Two lead batteries ride side by side in the tray of a cart that crosses rough grass. One part has to hold both down from above.

Requirements, from the middle of the gap between them:
- The batteries' tops are level, and the gap is 20 wide.
- Two M8 bolts pass through the gap, 45 to each side along it.
- Covered battery terminals begin 97 or more along the gap, on both sides; keep clear of them.
- Together the batteries weigh 35 kg. Hold them against 700 N upward, twice their weight.
- Battery fumes and damp.
- It comes off whenever a battery is changed.
- Quantity: 40 a year.

A flat plate across the gap does the whole job. At 50 wide it laps 15 onto each battery. At 120 long it gives the bolts 15 of edge distance and ends 37 short of the terminals.

The load bends it across the gap: 350 N × 17.5 mm = 6.1 N m. On the line through the two 9 mm holes 102 mm of section is left, 4 thick, or 272 mm³, so the stress is about 23 MPa in S235.

It is laser-cut with 8 mm corners, so that it doesn't dig into the battery cases, then tumbled. Powder coating protects it from the fumes.

The part in FreeCAD (millimetres):

```python
"""Battery clamp."""

import FreeCAD as App
import Part
from FreeCAD import Vector

CLEAR = {3: 3.4, 4: 4.5, 5: 5.5, 6: 6.6, 8: 9, 10: 11, 12: 13}  # clearance holes, ISO 273
CLAMP = (120, 50, 4)
CLAMP_PITCH = 90


def through(plate, d, *points):
    """Holes right through a plate that lies on XY."""
    holes = [Part.makeCylinder(d / 2, 40, Vector(x, y, -20)) for x, y in points]
    return plate.cut(holes)


length, width, thickness = CLAMP
clamp = Part.makeBox(length, width, thickness, Vector(-length / 2, -width / 2, 0))
corners = [e for e in clamp.Edges if e.BoundBox.ZLength > thickness / 2]
clamp = clamp.makeFillet(8, corners)
clamp = through(clamp, CLEAR[8], (-CLAMP_PITCH / 2, 0), (CLAMP_PITCH / 2, 0))

result = clamp
Part.show(result)
```
